- Seat for a gas sensor board on top of a plug-in controller module. It must keep the sensor's soldered wires off the module's live pins.
- Datum: centre of the module's pin pattern, on its top face; y to the rear, z up. Sizes in mm.
- Module pins: rows at y ±7.62, 1.0 high, solder 1.9 across. A chip's edge is at x 6.0.
- Sensor board: 12.7 x 15.5 x 1.6, centred at y 2.6, on a 1 mm tape. Its wires are soldered at y 8.3, above the rear pins.
- Two holes in the sensor board, 2.2 across, at (±3.81, -2.7), are free for locating it.
- The board is peeled off and replaced now and then.
- 20 a year.

Pins and solder joints lie almost above one another, so an insulator has to come between them. Sintered PA12 does that and forms the seat in the same piece.

The body is 12.5 mm long and stands between the two pin rows, 0.4 mm clear of their solder. It is 11.6 mm wide, which leaves 0.2 mm beside the chip. Its height of 1.9 mm follows from the pins: 1.0 mm of pin, 0.1 mm of air and a 0.8 mm shelf. The shelf runs 4.1 mm beyond the body, over the rear pins, and ends level with the sensor board's edge.

Two 1.8 mm pegs, 2 mm high with chamfered tips, pass through the tape and 1 mm into the board's holes. A new board lands in the same place, and the pegs don't show above it.

The part in FreeCAD (millimetres):

```python
"""Sensor riser. Seat of the rear top sensor. Its shelf lies between the module's rear pins and the sensor's solder joints."""

import FreeCAD as App
import Part
from FreeCAD import Vector

THIN = 0.8  # least sintered wall
PEG_D = 1.8
PEG_H = 2
PITCH = 2.54
PIN_OUT = 1
SENSOR_L = 15.5
SENSOR_HOLE_X = 1.5 * PITCH
SENSOR_HOLE_Y = -5.3
REAR_SENSOR_SHIFT = 2.6
RISER_W, RISER_L, RISER_H = 11.6, 12.5, PIN_OUT + 0.1 + THIN


def sensor_peg():
    """Stands on a seat, and ends inside one of the sensor board's mounting holes."""
    peg = Part.makeCylinder(PEG_D / 2, PEG_H)
    top = [e for e in peg.Edges if abs(e.CenterOfMass.z - PEG_H) < 1e-6]
    return peg.makeChamfer(0.3, top)


def sensor_holes(shift=0):
    return [(x, SENSOR_HOLE_Y + shift) for x in (-SENSOR_HOLE_X, SENSOR_HOLE_X)]


shelf = REAR_SENSOR_SHIFT + SENSOR_L / 2
part = Part.makeBox(RISER_W, RISER_L, RISER_H, Vector(-RISER_W / 2, -RISER_L / 2, 0))
solids = [Part.makeBox(RISER_W, shelf, THIN, Vector(-RISER_W / 2, 0, RISER_H - THIN))]
for x, y in sensor_holes(REAR_SENSOR_SHIFT):
    solids.append(sensor_peg().translated(Vector(x, y, RISER_H)))

result = part.multiFuse(solids).removeSplitter()
Part.show(result)
```
